- Last gear of the drive for a robot's side brush; turns the brush shaft.
- Datum: shaft axis, z = 0 at the end of the shaft's hexagon.
- Shaft: zinc-plated steel, hexagon 8 mm across flats from z = 0 to 4, then a 6 mm journal.
- A bronze bush faces the gear at z = 4.2.
- Driven by a nylon pinion: module 0.6, 12 teeth, shift +0.3, pressure angle 20 degrees, centre distance 15.9, from z = -0.8 to 4.
- The pinion's own larger wheel turns under this gear, with its top at z = -0.8.
- Speed 179 rpm; 0.15 N m when hair jams the brush.
- No slip or play between gear and shaft.
- Needed: 100,000 a year.

A centre distance of 15.9 with a 12-tooth pinion of module 0.6 gives 41 teeth, with a shift of -0.3. The gap between the wheel below and the bush above gives a width of 4 mm.

The pinion is nylon, so this gear is acetal: the pair runs quietly and wears little. At a jam the tooth force is 150 / 12.3 = 12 N, or about 17 MPa at the root.

The gear is injection moulded onto the shaft's hexagon. A joint that slides together would have play, and the brush reverses its load each time it flicks past a chair leg. Here the plastic shrinks onto the flats, which carry the torque.

A ring-shaped recess from below thins the web to 2.4 mm. It leaves a hub of 12.8 mm round the hexagon and a 1.8 mm rim under the teeth. Even walls keep the gear round as it cools.

The part in CadQuery (millimetres):

```python
"""Brush gear."""

import math
import cadquery as cq

PRESSURE_ANGLE, BACKLASH = 20, 0.08
IDLER = (0.6, 41, -0.3)
IDLER_FACE = 4
SHAFT_HEX = 8


def polar(r, angle):
    return r * math.cos(math.radians(angle)), r * math.sin(math.radians(angle))


def teeth(module, count, shift):
    """An involute spur gear's outline, with one tooth on +x."""
    press = math.radians(PRESSURE_ANGLE)
    pitch = module * count / 2
    base, root, tip = pitch * math.cos(press), pitch - module * (1.25 - shift), pitch + module * (0.95 + shift)

    def half(r):
        roll = math.acos(min(base / r, 1))
        return math.degrees((math.pi / 2 + 2 * shift * math.tan(press) - BACKLASH) / count + math.tan(press) - press - math.tan(roll) + roll)

    middle = (max(base, root) + tip) / 2
    step = 360 / count
    outline = cq.Workplane("XY").moveTo(*polar(root, -half(root)))
    for k in range(count):
        at = step * k
        outline = (
            outline.threePointArc(polar(middle, at - half(middle)), polar(tip, at - half(tip)))
            .lineTo(*polar(tip, at + half(tip)))
            .threePointArc(polar(middle, at + half(middle)), polar(root, at + half(root)))
        )
        if k < count - 1:
            outline = outline.lineTo(*polar(root, at + step - half(root)))
    return outline.close()


def web_recess(gear, hub_r, depth):
    """Thins a wheel between hub and rim, from its underside."""
    rim_r = gear[0] * (gear[1] / 2 - 1.55) - 1.8
    return cq.Workplane("XY").circle(rim_r).circle(hub_r).extrude(depth)


gear = IDLER
face = IDLER_FACE

wheel = (
    teeth(*gear)
    .extrude(face)
    .cut(web_recess(gear, SHAFT_HEX / 2 + 2.4, face - 2.4))
    .cut(cq.Workplane("XY").polygon(6, SHAFT_HEX / math.cos(math.pi / 6)).extrude(face))
)

result = wheel
```
